Hose water must not get in between a motor's frame and the terminal box on top of it. Design the seal for that joint.

Positions are from the centre of the joint, x along the motor.
- Below: a flat aluminium pad 76 mm square, open in the middle. Its opening is 68 mm square, with the corners filled by screw bosses.
- Above: the flat floor of the box. Four metal feet, 6.8 mm across, stand 1.2 mm down from it round the M4 screws at (±32.5, ±32.5). They rest on the pad, fix the gap and earth the box, so they must touch bare metal.
- Two cable grommets hang from the floor at (-23, ±17.5), each 16 mm across, and must stay clear.
- The joint may be opened for service.
- 6,000 a year.

The feet fix the gap at 1.2 mm, so the thickness alone sets the squeeze. A 1.5 mm sheet is pressed by a fifth, enough to follow a cast face, and can't be overtightened. NBR springs back when the joint is opened. A flat frame like this is die cut from sheet.

The outside is 76 mm square, like the pad. The 67 mm opening leaves a band 4.5 mm wide along the sides. In the corners the opening is rounded to 22 mm radius. That carries the rubber right round each screw and still clears the grommets by 1 mm. The narrowest place is the 2 mm between a screw hole and the outer edge.

The four holes are 7 mm across. The feet pass through them with 0.1 mm to spare all round and reach the metal. They also centre the gasket as the box goes on.

CAD program (CadQuery, mm):

```python
"""Box gasket."""

import cadquery as cq

PEDESTAL = 38
RUBBER = 1.5
BOX_SCREWS = 32.5
BOX_FOOT = 3.4


def square_gasket(outside, inside, corner, screws, hole):
    opening = (
        cq.Workplane("XY")
        .rect(2 * inside, 2 * inside)
        .extrude(RUBBER)
        .edges("|Z")
        .fillet(corner)
    )
    return (
        cq.Workplane("XY")
        .rect(2 * outside, 2 * outside)
        .extrude(RUBBER)
        .edges("|Z")
        .fillet(3)
        .faces(">Z")
        .workplane(origin=(0, 0, RUBBER))
        .rarray(2 * screws, 2 * screws, 2, 2)
        .hole(2 * hole)
        .cut(opening)
    )


BOX_GASKET = (PEDESTAL, 33.5, 22, BOX_SCREWS, BOX_FOOT + 0.1)

result = square_gasket(*BOX_GASKET)
```
